The top end of a fuse tube needs a metal fitting that the stick can hold, the link can clamp to and a wind latch can pivot on. Origin: the fitting's mouth, on the tube axis; the tube enters toward −x; z points away from the base.

- Tube: 26 mm outside, 62 deep, bonded; 17.5 bore open to the end. A 4 mm rivet crosses at (−28, −13.5).
- A stop plate bears on a 32 mm diameter at x −68 to −72.
- Cap: 27 × 1.5 thread, 18 deep, clamping a 25 mm link washer on the end face at x −89.5.
- Latch lever: cheeks 33 apart, 5 mm pin at (−40, −24). At rest its bridge, whose outer side is at x −64.5, z 18 to 26, needs a stop. Its 40 mm ring, centred at (−65, 55), moves 11 mm toward +x, then must meet a fixed ring.
- Latch spring: 2 mm wire, 9 mm inside, axis (−19, −6), in front at y −18 to −25.2, kept on by an M4 screw; its upright short leg, which ends at z 7, pushes toward +x.
- Stick: 18 mm finger, 200 N. 3,000 a year, outdoors.

Ring, pivot, stop and studs all belong on one body, so casting saves joining them. I use investment-cast CuAl10 bronze, then turn the socket and thread and drill the holes.

The body is 32 mm across and 72 long, with a 26.3 mm socket that leaves 0.15 mm for glue and a 2.85 mm wall. A 17.5 mm nose with a thread relief carries the cap.

The fixed ring is also 40 outside, and 27 inside for the stick. The lever's ring stops at about x −54, so mine is centred at −14. At 200 N along the tube on the ring's top, its 18 × 5 stem sees 200 × 59 / 270 = 44 MPa.

Below, a web carries an 11 mm pivot boss, 32 wide, which leaves the lever 0.5 mm per side. A small lug on top stops the bridge. In front stand an 8 mm stud for the coil, drilled for the screw, and a 5 mm peg for its short leg. The rivet passes through its own boss.

CAD program (CadQuery, mm):

```python
"""Upper ferrule."""

import cadquery as cq

TUBE_D = 26
BORE = 17.5
GLUE = 0.15
FERRULE_D = 32
UPPER_L = 72
BLEND = 0.8
SOCKET = 62
NOSE_L = 17.5
THREAD_D = 27
RELIEF = 3
KEY_D = 4
KEY_HOLE = 4.1
KEY_GRIP = 27
KEY_Z = 13.5
UPPER_KEY = -28
RING_D, RING_T, RING_Z, FIXED_RING_X, STEM_W, STEM_T = 40, 6.4, 55, -14, 18, 5
PIN_D = 5
LEVER_AT = (-40, -24)
BOSS_R = 5.5
BRIDGE_X = (-24.5, -13.5)
BRIDGE_Z = (42, 50)
STUD_AT, STUD_D, STUD_Y, PEG_D, PEG_Y, PEG_Z = (-19, -6), 8, 26, 5, 28, 4
WOUND_R = 5.5  # mean radius of the latch spring
LATCH_SPRING = dict(wire=2, pitch=2.2, wrap=850, legs=(35, 13))

r, key = FERRULE_D / 2, (UPPER_KEY, -KEY_Z)
anchor = (STUD_AT[0] + WOUND_R + (LATCH_SPRING["wire"] + PEG_D) / 2, PEG_Z)
end, root = -UPPER_L - NOSE_L, THREAD_D / 2 - 1.1

ferrule = (
    cq.Workplane("XY")
    .lineTo(0, r - 1)
    .tangentArcPoint((-1, r), relative=False)
    .lineTo(-UPPER_L, r)
    .lineTo(-UPPER_L, root)
    .lineTo(-UPPER_L - RELIEF, root)
    .lineTo(-UPPER_L - RELIEF, THREAD_D / 2)
    .lineTo(end + 1.2, THREAD_D / 2)
    .lineTo(end, THREAD_D / 2 - 1.2)
    .lineTo(end, 0)
    .close()
    .revolve(360, (0, 0, 0), (1, 0, 0))
)

# stem of the fixed ring
ring_r = (RING_D - RING_T) / 2
stem = (
    cq.Workplane("XZ")
    .moveTo(FIXED_RING_X, RING_Z / 2)
    .rect(STEM_W, RING_Z)
    .extrude(STEM_T / 2, both=True)
    .cut(cq.Workplane("XZ").moveTo(FIXED_RING_X, RING_Z).circle(ring_r).extrude(STEM_T, both=True))
)
stem_foot = cq.selectors.BoxSelector(
    (FIXED_RING_X - STEM_W / 2 - 1, -STEM_T / 2 - 1, r - 1),
    (FIXED_RING_X + STEM_W / 2 + 1, STEM_T / 2 + 1, r + 1),
    boundingbox=True,
)
ferrule = ferrule.union(stem).edges(stem_foot).fillet(BLEND)

ring = (
    cq.Workplane("XY", origin=(FIXED_RING_X, 0, RING_Z))
    .moveTo(ring_r, 0)
    .circle(RING_T / 2)
    .revolve(360, (0, 0, 0), (0, 1, 0))
)
ferrule = ferrule.union(ring)

# web of the pivot, and the lug on which the lever rests
web = cq.Workplane("XZ").moveTo(LEVER_AT[0], LEVER_AT[1] + r / 2).rect(8, r).extrude(4, both=True)
lug_h = LEVER_AT[1] + BRIDGE_Z[0] + 3
lug = (
    cq.Workplane("XZ")
    .moveTo(LEVER_AT[0] + BRIDGE_X[0] - 2, lug_h / 2)
    .rect(4, lug_h)
    .extrude(4, both=True)
)
ferrule = ferrule.union(web).union(lug)

for at, d, half in ((LEVER_AT, 2 * BOSS_R, r), (key, 2 * KEY_D, KEY_GRIP / 2)):
    ferrule = ferrule.union(cq.Workplane("XZ").moveTo(*at).circle(d / 2).extrude(half, both=True))

# the studs of the latch spring
for (x, z), d, length in ((STUD_AT, STUD_D, STUD_Y), (anchor, PEG_D, PEG_Y)):
    foot = cq.selectors.BoxSelector(
        (x - d / 2 - 1, -r - 1, z - d / 2 - 1),
        (x + d / 2 + 1, -r + 5, z + d / 2 + 1),
        boundingbox=True,
    )
    stud = cq.Workplane("XZ").moveTo(x, z).circle(d / 2).extrude(length)
    ferrule = ferrule.union(stud).edges(foot).fillet(BLEND)

ferrule = ferrule.copyWorkplane(cq.Workplane("YZ")).cboreHole(BORE, TUBE_D + 2 * GLUE, SOCKET)

for at, d in ((LEVER_AT, PIN_D), (key, KEY_HOLE)):
    ferrule = ferrule.cut(cq.Workplane("XZ").moveTo(*at).circle(d / 2).extrude(FERRULE_D, both=True))
ferrule = ferrule.cut(
    cq.Workplane("XZ", origin=(0, -STUD_Y, 0)).moveTo(*STUD_AT).circle(2).extrude(-8)
)

result = ferrule
```
